Please design the rod that guides one upright edge of 18 glass squares, 140 mm wide and 0.5 to 1.2 mm thick. Datum: the rod's axis at mid-length.

The glass stands square to the axis at 11 mm pitch, nine pieces each side of the datum. An identical rod lies 153 mm away across the glass, both near its half height. Total side play is 1 mm. Contact may reach 10 mm in from the edge. A catch 63.5 mm below the axis accepts the thinnest glass up to 3.0 mm off its place.

Two end plates, 234 mm apart, have round sockets 20 mm across and 6 mm deep. An M8 screw projects 17.5 mm from each socket's floor.

Baths are hydrofluoric and sulfuric acid, normally to 120 °C. Even at 250 °C, when a plastic frame is 4% larger, no glass may drop out. No metal, and no trapped liquid. 200 a year.

PTFE survives these acids at 250 °C. The rod is turned, because ring grooves then come from one datum and their round shape leads the glass in.

Side play fixes the groove root: 153 − 140 − 1 = 12 mm. The outside is 29 mm. Glass lying against the opposite root is then overlapped by 7.5 mm cold and a little over 2 mm at 250 °C, while contact stays within 8.5 mm of the edge.

Grooves are 1.6 mm wide. The thinnest glass can then lean 2.9 mm off at the catch; a 1.7 mm groove would let it miss. A 90° flare opens each mouth to 3 mm.

The ends are 20.1 mm spigots, 5.9 mm long, so they press in tight and the shoulders seat first. Each is tapped M8, 19.5 mm deep. A 6 mm cross hole behind the screw's tip runs right through the rod, from top to bottom, as a drain, and stays 1.9 mm short of the first groove's flare.

The drain is open above as well as below because no liquid may be trapped. A hole from below only would leave a pocket shut above: its air shrinks by a quarter from 120 to 20 °C and draws liquid in, which then hangs there because no air can enter behind it. Through the open top, air follows the liquid as it runs out.

CAD program (CadQuery, mm):

```python
"""Side rod."""

from math import radians, tan
import cadquery as cq

SUBSTRATE = 140
SLOTS, PITCH = 18, 11
SLOT_W = 1.6
SIDE_PLAY = 1  # substrate between the groove roots
SPAN = 234  # between the plates
SIDE_D = 29
SIDE_X = 76.5
GROOVE_D = 2 * SIDE_X - SUBSTRATE - SIDE_PLAY  # at the root
GROOVE_MOUTH, GROOVE_ANGLE = 3, 90  # lead-in, included angle
SIDE_SOCKET = 20
SOCKET_DEPTH = 6
TIGHT = 0.1  # interference of the spigots
END_GAP = 0.1  # over a socket's floor, so that the shoulder seats
CHAMFER = 0.5  # spigots
SPIGOT_L = SOCKET_DEPTH - END_GAP
ROD_L = SPAN + 2 * SPIGOT_L
THREAD_D = 8
TAP_DEPTH, CORE_D, CORE_DEPTH = 19.5, 6.8, 23.5
DRAIN_D, DRAIN_FROM_END = 6, 23  # open above too, so that air lets the liquid out
DRAIN_Z = [side * (ROD_L / 2 - DRAIN_FROM_END) for side in (-1, 1)]


def lead_in(mouth, angle):
    """How deep the flare of a slot reaches."""
    return (mouth - SLOT_W) / 2 / tan(radians(angle / 2))


def slot_section(floor, top, mouth, angle):
    """Corners of a slot with its lead-in, as (y, z)."""
    half = [(floor, SLOT_W / 2), (top - lead_in(mouth, angle), SLOT_W / 2), (top, mouth / 2)]
    return [(y, -z) for y, z in half] + half[::-1]


def tap_ends(blank):
    """An M8 thread in each end, and behind the screw's tip a drain right through, along Y"""
    tapped = blank
    for end in (">Z", "<Z"):
        tapped = (
            tapped.faces(end)
            .workplane(origin=(0, 0, 0))
            .cboreHole(CORE_D, THREAD_D, TAP_DEPTH, CORE_DEPTH)
        )
    drains = (
        cq.Workplane("XZ")
        .pushPoints([(0, z) for z in DRAIN_Z])
        .circle(DRAIN_D / 2)
        .extrude(SIDE_D, both=True)
    )
    return tapped.cut(drains)


def round_rod(d, socket):
    """A rod with a tapped spigot at each end."""
    rod = (
        cq.Workplane("XY")
        .cylinder(SPAN, d / 2)
        .union(cq.Workplane("XY").cylinder(ROD_L, (socket + TIGHT) / 2))
        .faces("<Z or >Z")
        .edges()
        .chamfer(CHAMFER)
    )
    return tap_ends(rod)


rod = round_rod(SIDE_D, SIDE_SOCKET)
groove = (
    cq.Workplane("YZ")
    .polyline(slot_section(GROOVE_D / 2, SIDE_D / 2, GROOVE_MOUTH, GROOVE_ANGLE))
    .close()
    .revolve(360, (0, 0, 0), (0, 1, 0))
)
for i in range(SLOTS):
    rod = rod.cut(groove.translate((0, 0, (i - (SLOTS - 1) / 2) * PITCH)))

result = rod
```
